Turning with the wheel at 60 rpm, this rotary valve feeds a hydraulic motor whose rotor has six lobes and whose housing has seven chambers. It runs in a 60 mm bore that starts at a hardened plate; from that plate, the two oil lines enter at 17 and 49 mm, seven 7 mm holes to the chambers open at 33 mm, evenly spaced, and the shaft's tail begins at 62.3 mm, 54 mm across with a slot 10.15 mm wide and 5.3 mm deep, in line with both ends of which the valve must open to the 17 mm line, or the wheel turns backward. A shaft with a 40 mm spline must pass through its middle at assembly; the oil reaches 190 bar and may be foul with wear dust, the wheel's load must not reach the valve, and 1,200 are needed a year.

Six lobes mean six feeds and six returns a turn, so twelve flutes stand 30 degrees apart, joined by turns to two ring grooves at 17 and 49 mm. At full depth each runs 2 mm past the chamber holes' plane. A flute from the 17 mm groove stands in line with each dog.

The flutes are milled 2.8 mm deep with a 10 mm ball form. That leaves lands 7 mm wide, the same as a chamber hole, so a hole is never shut long enough to trap oil.

The spool is turned from 16MnCr5, case hardened for the dust and ground 0.03 mm under the bore. It floats: two dogs 10 mm wide and 5 mm long turn it with 0.15 mm of play, and 0.3 mm is free at each end, so the shaft can bend without loading it. The pattern is the same after half a turn, so it can go in either way round.

A 41.5 mm bore passes the spline. Under the grooves 5.25 mm of wall is left: 19 MPa x 26 / 5.25 = 94 MPa.

The part in CadQuery (millimetres):

```python
"""Valve spool. Two grooves, each with six flutes that sweep past the timing holes."""

import math
import cadquery as cq

EDGE = 0.5  # broken edges and lead-ins
ROLLERS = 7
LOBES = ROLLERS - 1
RUNNING = 0.03
SPOOL_D, SPOOL_END_Z, END_PLAY, CLEAR_BORE = 60, 62, 0.3, 41.5
DOG_W = 10
DOG_L = 5
VALVE_GROOVES_Z, VALVE_GROOVE_W, VALVE_GROOVE_D = (49, 17), 12, 52  # of port A and port B
TIMING_Z = sum(VALVE_GROOVES_Z) / 2
FLUTE_BALL, FLUTE_DEPTH, FLUTE_LAP = 10, 2.8, 2  # a land is as wide as a timing hole, so no oil is trapped; flutes keep their full depth to FLUTE_LAP past the holes' plane
FLUTES = [(360 / (2 * LOBES) * k, VALVE_GROOVES_Z[k % 2]) for k in range(2 * LOBES)]
TAIL_D = 54


def round_bar(d, start, end):
    return cq.Workplane("XY", origin=(0, 0, start)).circle(d / 2).extrude(end - start)


def flute_end(groove_z):
    return TIMING_Z - math.copysign(FLUTE_LAP, groove_z - TIMING_Z)


def flute(groove_z):
    """A round-ended cutter on the +x side, from the groove to the flute's end."""
    low, high = sorted((groove_z, flute_end(groove_z)))
    r = FLUTE_BALL / 2
    s = r * math.sqrt(0.5)
    return (
        cq.Workplane("XZ", origin=(flute_r, 0, 0))
        .moveTo(0, low - r)
        .threePointArc((s, low - s), (r, low))
        .lineTo(r, high)
        .threePointArc((s, high + s), (0, high + r))
        .close()
        .revolve(360, (0, 0, 0), (0, 1, 0))
    )


d, flute_r = SPOOL_D - RUNNING, SPOOL_D / 2 + FLUTE_BALL / 2 - FLUTE_DEPTH

spool = round_bar(d, END_PLAY, SPOOL_END_Z).edges("%CIRCLE").chamfer(EDGE)
spool = spool.union(round_bar(TAIL_D, SPOOL_END_Z, SPOOL_END_Z + DOG_L))

dog_sides = (
    cq.Workplane("XY", origin=(0, 0, SPOOL_END_Z + DOG_L))
    .rarray(SPOOL_D + DOG_W, 1, 2, 1)
    .box(SPOOL_D, 2 * SPOOL_D, 2 * DOG_L)
    .edges("|Y")
    .fillet(EDGE)
)
spool = spool.cut(dog_sides)

spool = spool.cut(round_bar(CLEAR_BORE, 0, SPOOL_END_Z + DOG_L))
spool = spool.faces("<Z").edges(cq.selectors.RadiusNthSelector(0)).chamfer(EDGE)

for z in VALVE_GROOVES_Z:
    groove = (
        cq.Workplane("XY", origin=(0, 0, z - VALVE_GROOVE_W / 2))
        .circle(SPOOL_D)
        .circle(VALVE_GROOVE_D / 2)
        .extrude(VALVE_GROOVE_W)
    )
    spool = spool.cut(groove)

for angle, z in FLUTES:
    spool = spool.cut(flute(z).rotate((0, 0, 0), (0, 0, 1), angle))

result = spool
```
